This plate carries the wet cloth under the rear of a robot vacuum and clips on by hand. Datum: floor under the robot's centre, y rearward, z up, mm.

- Below: cloth and hook tape, 3 thick together, on the floor. The tape has a 14 mm hole under each water nozzle.
- Robot's underside: z 24. Locating slots 4.3 wide at (±135, 84), long in x, and at (0, 150), long in y.
- Water: four nozzles at x ±34 and ±102, y 90, 3.2 wide, ending at z 21. Each must wet the cloth straight below.
- Two spring catches, 3 thick, at x ±43. Their roots, 8 long, end at y 86 and need firm seats. Fingers squeeze their pads, at y 154 to 165, toward the middle.
- A flat cover, 2.5 thick, will close the plate at z 22.7.
- Limits: body ahead ends at y 72; tank above has radius 173 and its lower edge at z 23.

The cloth is pressed with about 5 N. Always damp. 100,000 a year.

The plate fills the step under the robot's rear, nearly 20 high. Solid, it would sink and weigh too much, so it is an open tray in ABS, which hardly swells in water.

The floor is 2.5 thick at z 3, flat for the tape. The outline is radius 172.6 with a straight front at y 73. Side walls are about 2 thick, but the short slanting one beside each notch is about 3. Four ribs 1.6 wide stiffen the tray.

Three posts rise to z 24 and bear under the robot, so the cloth's load goes straight up. A 4 mm peg on each enters its slot with 0.15 to each side: the outer two place the plate fore and aft, the middle one sideways. Their cores are hollow from below, against sink.

Under each nozzle stands a tube with a 5 mm bore, open down to the cloth.

Two sockets, 3 wide and 8 long, take the catches' roots. Notches in the rear wall let fingers reach their pads. Everything draws vertically.

The model, in build123d:

```python
"""Mop plate."""

import math
from build123d import *

WALL, SHELL = 2.0, 2.5  # thickness of the side walls, and of floor and cover
DRAFT = 0.6
ROOT = 0.8
SIDES = (1, -1)
FLOOR_UNDER, FLOOR_TOP = 24, 27
BODY_R = 173
JET_PITCH = 68
JET_Y = 90
JETS = [(k * JET_PITCH / 2, JET_Y) for k in (-3, -1, 1, 3)]
CLOTH_T, MOP_FRONT, MOP_TOP, MOP_NOTCH, MOP_BLOCK = 2, 73, 22.7, 71, 36
TAPE_T = 1
MOP_LOW = CLOTH_T + TAPE_T
MOP_PEGS, MOP_PEG_D = [(135, 84), (-135, 84), (0, 150)], 4
CATCH_X = 43
CATCH_T = 3
CATCH_ROOT = 86
CATCH_HIGH = 19


def rect(x0, x1, y0, y1, r=0):
    with BuildSketch() as s:
        with Locations(((x0 + x1) / 2, (y0 + y1) / 2)):
            if r:
                RectangleRounded(abs(x1 - x0), abs(y1 - y0), r)
            else:
                Rectangle(abs(x1 - x0), abs(y1 - y0))
    return s.sketch


def disc(r, x=0, y=0):
    with BuildSketch() as s:
        with Locations((x, y)):
            Circle(r)
    return s.sketch


def poly(points):
    """A polygon; a third number rounds that corner."""
    with BuildSketch() as s:
        Polygon(*[p[:2] for p in points], align=None)
        for p in points:
            if len(p) > 2 and p[2]:
                fillet(s.vertices().sort_by_distance((p[0], p[1], 0))[0], p[2])
    return s.sketch


def raised(sketch, z0, z1, lean=DRAFT, plane=Plane.XY):
    """The sketch extruded from z0 to z1 of a plane, its sides leaning in toward z1."""
    solids = []
    for face in sketch.faces():
        with BuildPart() as p:
            extrude(Pos(0, 0, z0) * face, amount=z1 - z0, dir=(0, 0, 1))
            if lean:
                draft([f for f in p.faces() if abs(f.normal_at().Z) < 0.5], Plane((0, 0, z0), z_dir=(0, 0, z1 - z0)), lean)
        solids.append(plane.location * p.part.solid())
    return solids[0] if len(solids) == 1 else Part(solids)


def turned(profile, x=0, y=0, plane=Plane.XY):
    """A profile of (radius, height) revolved about the plane's normal at x, y."""
    with BuildPart() as p:
        revolve(Plane.XZ * poly(profile), Axis.Z)
    return plane.location * Pos(x, y) * p.part.solid()


def slope(height, lean=DRAFT):
    return abs(height) * math.tan(math.radians(lean))


def peg(at, d, z0, z1, lean=DRAFT, plane=Plane.XY):
    """A round boss or core pin, d across at its tip z1."""
    return turned([(0, z0), (d / 2 + slope(z1 - z0, lean), z0), (d / 2, z1), (0, z1)], *at, plane)


def pilot(at, d, z0, z1):
    """A locating pin with a cone at its tip z1."""
    r, cone = d / 2, z1 - math.copysign(d / 3, z1 - z0)
    return turned([(0, z0), (r, z0), (r - slope(cone - z0), cone), (r / 2, z1), (0, z1)], *at)


def rod(at, d, z0, z1, plane=Plane.XY):
    return peg(at, d, z0, z1, 0, plane)


def at_level(shape, z, axis=Axis.Z):
    """The edges that lie flat at this height."""
    return [e for e in shape.edges() if all(abs(v.dot(axis.direction) - z) < 0.01 for v in e.positions((0, 0.3, 1)))]


def rounded(shape, z, r=ROOT, axis=Axis.Z):
    """The shape with a radius all round its face at this height."""
    return shape.solid().fillet(r, at_level(shape, z, axis))


def roots(walls, z, floor, r=ROOT, way=1, plane=Plane.XY):
    """The fillets at the feet of walls that stand on a floor of this plan, or, with way -1, hang under it."""
    plate, band, feet = rod(ORIGIN, 600, z, z - way), raised(floor, z, z + 1.5 * way * r, 0), []
    for wall in [plane.location.inverse() * s for shape in walls for s in shape.solids()]:
        stood = (plate + (wall & rod(ORIGIN, 600, z, z + 2 * way * r))).solid()
        feet += (stood.fillet(r, ShapeList(at_level(stood, z)).sort_by(SortBy.LENGTH)[:-1]) & band).solids()
    return [plane.location * foot for foot in feet]


def cut(*tools):
    add([s for t in tools for s in t.solids()], mode=Mode.SUBTRACT)


def join(*shapes):
    add([s for t in shapes for s in t.solids()])


ORIGIN = (0, 0)


def mop_plan(inset=0):
    with BuildSketch() as s:
        add(disc(BODY_R - 0.4 - inset) & rect(-200, 200, MOP_FRONT + inset, 200))
        fillet(s.vertices().group_by(Axis.Y)[0], 9 - inset)
    return s.sketch


def mop_notches(grow=0):
    return [poly([(s * x, y) for x, y in ((MOP_BLOCK - grow, 200), (MOP_BLOCK - grow, 146 - grow), (MOP_NOTCH - 12 + grow, 146 - grow), (MOP_NOTCH + 14 + 1.4 * grow, 172 - grow), (MOP_NOTCH + 14 + 1.4 * grow, 200))]) for s in SIDES]


def finger_recess(grow=0):
    return rect(-20 - grow, 20 + grow, 164 - grow, 200, 3 + grow)


def mop_room(grow=0):
    return mop_plan(WALL + 0.2 - grow) - mop_notches(WALL + 0.2 - grow) - finger_recess(WALL + 0.2 - grow)


floor = MOP_LOW + SHELL
with BuildPart() as p:
    extrude(Plane.XY.offset(MOP_LOW) * mop_plan(), amount=SHELL)
    block = raised(mop_plan() - mop_notches() - finger_recess(), floor, MOP_TOP)
    join(block, *roots([block], floor, mop_plan(0.3)), raised((mop_plan() - mop_plan(WALL)) & rect(-21, 21, 160, 200), floor, 9))
    # The hollow leaves ribs, an open tube under each jet and three posts that bear under the chassis
    ribs = [raised(rect(x - 0.8, x + 0.8, MOP_FRONT, BODY_R), floor, MOP_TOP - SHELL) for x in (-112, -82, 82, 112)]
    posts = [*[peg(at, 7.6, floor, MOP_TOP - SHELL) for at in JETS], *[peg(at, 7, floor, FLOOR_UNDER) for at in MOP_PEGS]]
    join(*posts)
    cut(rounded(raised(mop_room(), floor, MOP_TOP + 1, -DRAFT) - ribs - posts, floor, WALL / 2))
    cut(*[raised(rect(s * (CATCH_X - CATCH_T / 2 - 3.8), s * (CATCH_X + CATCH_T / 2 + 0.8), 140, 150), floor + 2, MOP_TOP + 1, -DRAFT) for s in SIDES])
    # The pegs on the posts, and the seats of the catches
    join(*[pilot(at, MOP_PEG_D, FLOOR_UNDER, FLOOR_TOP - 0.1) for at in MOP_PEGS],
         *[raised(rect(s * CATCH_X - CATCH_T / 2 - 1.6, s * CATCH_X + CATCH_T / 2 + 1.6, CATCH_ROOT - 9.6, CATCH_ROOT)
                  - rect(s * CATCH_X - CATCH_T / 2, s * CATCH_X + CATCH_T / 2, CATCH_ROOT - 8, 200), floor, CATCH_HIGH) for s in SIDES])
    cut(*[peg(at, 5, MOP_LOW, MOP_TOP) for at in JETS], *[peg(at, 3.4, MOP_LOW, FLOOR_UNDER - 2) for at in MOP_PEGS])

result = p.part
```
